- Closes the sensor room behind a servo motor and carries two cable receptacles. IP54, taken off for service; 3,000 a year.
- Datum: the cover's rim plane, z to the rear, angles seen from the rear.
- Housing: a flat land with a gasket, 1.6 mm when squeezed. Four lugs, 30 wide, have their outer faces 89.3 from the axis at the rim, at 0°, 90°, 180° and 270°, and reach z = 3.4. M5 threads lie at radius 94, 112.5° and 292.5°.
- Inside: a sensor 116 across at its foot, with a 96 mm board and plugs up to z = 60, and loops of lead round it.
- Signal receptacle facing up: 41.3 square, holes 31.8 apart, barrel 31.
- Second receptacle at 45°: 25.4 square, holes 18.3 apart, barrel 15. Both take M3 x 8 screws over a gasket.
- Room to z = 97.

A wall of mostly 3.5 mm, with draft all round, suits pressure die casting in A380. The rim is then faced, and the two receptacle windows are opened on an angle plate.

The octagon is 186.5 mm across flats at the rim, so its inner wall passes the lugs with 0.4 mm of play and they centre it. It's 71 mm long, which leaves 7.5 mm above the plugs. The sides lean by 1.5°, and the receptacles sit square on these faces.

Behind each receptacle a pad doubles the wall to 7 mm. The M3 holes, drilled 5.7 mm deep, therefore end blind and can't leak.

The two M5 screws sit in notches in opposite corners, with their heads 33 mm above the rim. This keeps the screws to 45 mm, and a closed wall behind each notch keeps them outside the sealed room.

CAD program (build123d, mm):

```python
"""Cover."""

import functools
import math
from build123d import *

COVER_STOCK = 0.6
LEAD_IN = 0.5
TAP_DRILL = {2.5: 2.05, 3: 2.5, 4: 3.3, 5: 4.2, 6: 5, 8: 6.8, 16: 14.5}
CLEARANCE = {2.5: 2.7, 3: 3.4, 4: 4.5, 5: 5.5, 8: 9}
DRILL_POINT = 140
COVER_L = 71
BODY_CORNER = 3
COVER_AF, COVER_DRAFT, COVER_WALL, COVER_EDGE, COVER_CORNER = 186.5, 1.5, 3.5, 2, 5
COVER_SCREW_R, COVER_SCREW_ANGLES = 94, (112.5, 292.5)
COVER_SCREW = 5
NOTCH_D, NOTCH_FROM, NOTCH_WALL, COVER_BOSS_D = 12.5, 33, 2.5, 12
SIGNAL_AT, BRAKE_SOCKET_AT, BRAKE_SOCKET_ANGLE = 39, 35, 45
SOCKET_PAD = 3.5  # thickens the wall, so that the receptacles' screws end in blind holes
SIGNAL = dict(flange=41.3, corner=4.8, holes=31.8, thread=34.9, tpi=18, nose=33.3, bore=30.3, high=21, barrel=31, window=32,
              pin=1.6, spacing=4.9, rings=2, sunk=7)  # MS3102A22-14P
BRAKE_SOCKET = dict(flange=25.4, corner=3.6, holes=18.3, thread=15.9, tpi=24, nose=14.4, bore=11.6, high=17, barrel=15, window=16,
                    pin=1.6, spacing=4.6, rings=0, sunk=3)  # MS3102A10SL-4P
SOCKET_SCREW = 3
SOCKET_TAP, SOCKET_DRILLED = 4.9, 5.7


def tan(degrees):
    return math.tan(math.radians(degrees))


def polar(radius, degrees):
    return radius * math.cos(math.radians(degrees)), radius * math.sin(math.radians(degrees))


COVER_HOLES = [polar(COVER_SCREW_R, a) for a in COVER_SCREW_ANGLES]


def level(z):
    return Plane.XY.offset(z)


def octagon(across, corner=BODY_CORNER):
    with BuildSketch() as sketch:
        RegularPolygon(across / 2, 8, major_radius=False, rotation=22.5)
        fillet(sketch.vertices(), corner)
    return sketch.sketch


def drafted(outline, start, end, draft):
    """The outline, drawn from z = start to z = end; it narrows by the draft on its way."""
    with BuildPart() as part:
        with BuildSketch(level(start)):
            add(outline)
        extrude(amount=abs(end - start), dir=(0, 0, 1 if end > start else -1), taper=draft)
    return part.part


def turned(profile):
    """A solid of revolution about z, through corners (radius, z) or (radius, z, fillet)."""
    with BuildPart() as part:
        with BuildSketch(Plane.XZ) as sketch:
            with BuildLine():
                Polyline(*[p[:2] for p in profile], close=True)
            make_face()
            for p in profile:
                if len(p) > 2:
                    fillet(sketch.vertices().sort_by_distance((p[0], p[1], 0))[0], p[2])
        revolve(axis=Axis.Z)
    return part.part


def boss(diameter, start, end, draft):
    """A round boss or core pin, of that diameter at z = start, narrowing toward z = end."""
    return turned([(0, start), (diameter / 2, start), (diameter / 2 - abs(end - start) * tan(draft), end), (0, end)])


def point_length(diameter):
    return diameter / 2 / tan(DRILL_POINT / 2)


def blind_hole(diameter, depth, drill, drilled, sink=LEAD_IN):
    """A tapped or reamed hole from z = 0 toward +z, with its chamfer and the drilled hole beyond it."""
    return turned([(0, -2), (diameter / 2 + sink, -2), (diameter / 2 + sink, 0), (diameter / 2, sink), (diameter / 2, depth),
                   (drill / 2, depth), (drill / 2, drilled), (0, drilled + point_length(drill))])


def tapped(size, depth, drilled):
    return blind_hole(size, depth, TAP_DRILL[size], drilled, min(LEAD_IN, size / 10))


def through(diameter, start, end):
    return boss(diameter, start, end, 0)


def spots(points, z=0, flip=False):
    """Places for features that point along +z, or along -z if flipped; on a receptacle's seat, -z runs into the wall."""
    return [Pos(x, y, z) * Rot(180 * flip, 0, 0) for x, y in points]


def socket_holes(size):
    return [(sx * size["holes"] / 2, sy * size["holes"] / 2) for sx, sy in ((1, 1), (-1, 1), (-1, -1), (1, -1))]


def cover_face(z, angle):
    """A place on one of the cover's sloping faces, with its z pointing out."""
    return Rot(0, 0, angle - 90) * Pos(0, COVER_AF / 2 - z * tan(COVER_DRAFT), z) * Rot(COVER_DRAFT - 90, 0, 0)


SIGNAL_SEAT = cover_face(SIGNAL_AT, 90)
BRAKE_SOCKET_SEAT = cover_face(BRAKE_SOCKET_AT, BRAKE_SOCKET_ANGLE)


def notch_outline(width):
    """Round at the upper cover screw, and open toward the top face."""
    with BuildSketch() as sketch:
        with Locations((COVER_HOLES[0][0], COVER_HOLES[0][1] + 15)):
            SlotCenterToCenter(30, width, rotation=90)
    return sketch.sketch


def cover_room():
    """The room for the pulse coder, less the screw bosses and the pads behind the receptacles."""
    floor = COVER_L - COVER_WALL
    with BuildPart() as room:
        add(drafted(octagon(COVER_AF - 2 * COVER_WALL + 2 * COVER_STOCK * tan(COVER_DRAFT), 4), -COVER_STOCK, floor, COVER_DRAFT))
        fillet(room.edges().group_by(Axis.Z)[-1], 1.5)
        with PolarLocations(0, 2):
            add(drafted(notch_outline(COVER_BOSS_D), -COVER_STOCK, NOTCH_FROM, -COVER_DRAFT), mode=Mode.SUBTRACT)
            add(drafted(notch_outline(NOTCH_D + 2 * NOTCH_WALL), NOTCH_FROM - COVER_WALL, floor, -COVER_DRAFT), mode=Mode.SUBTRACT)
        for seat, size in ((SIGNAL_SEAT, SIGNAL), (BRAKE_SOCKET_SEAT, BRAKE_SOCKET)):
            half, deep = size["flange"] / 2, COVER_WALL + SOCKET_PAD
            with BuildSketch(Plane(seat * Pos(0, half) * Rot(90, 0, 0))):
                Rectangle(2 * half, 2 * deep)
            with BuildSketch(Plane(seat * Pos(0, -2 * half - 15) * Rot(90, 0, 0))):
                Rectangle(2 * half + 5, 2 * deep)
            loft(ruled=True, mode=Mode.SUBTRACT)
    return room.part


@functools.cache
def cover_casting():
    """As it leaves the die, which parts at the rim."""
    with BuildPart() as casting:
        add(drafted(octagon(COVER_AF + 2 * COVER_STOCK * tan(COVER_DRAFT), COVER_CORNER), -COVER_STOCK, COVER_L, COVER_DRAFT))
        fillet(casting.edges().group_by(Axis.Z)[-1], COVER_EDGE)
        add(cover_room(), mode=Mode.SUBTRACT)
        with PolarLocations(0, 2):
            add(drafted(notch_outline(NOTCH_D), NOTCH_FROM, COVER_L + 1, -COVER_DRAFT), mode=Mode.SUBTRACT)
        with Locations(*COVER_HOLES):
            add(boss(CLEARANCE[COVER_SCREW], NOTCH_FROM, -COVER_STOCK, -COVER_DRAFT), mode=Mode.SUBTRACT)
    return casting.part


with BuildPart() as cover:
    add(cover_casting())
    split(bisect_by=level(0), keep=Keep.TOP)
    for seat, size in ((SIGNAL_SEAT, SIGNAL), (BRAKE_SOCKET_SEAT, BRAKE_SOCKET)):
        with Locations(seat):
            add(through(size["window"], 1, -COVER_WALL - SOCKET_PAD - 1), mode=Mode.SUBTRACT)
        with Locations(*[seat * spot for spot in spots(socket_holes(size), flip=True)]):
            add(tapped(SOCKET_SCREW, SOCKET_TAP, SOCKET_DRILLED), mode=Mode.SUBTRACT)

result = cover.part
```
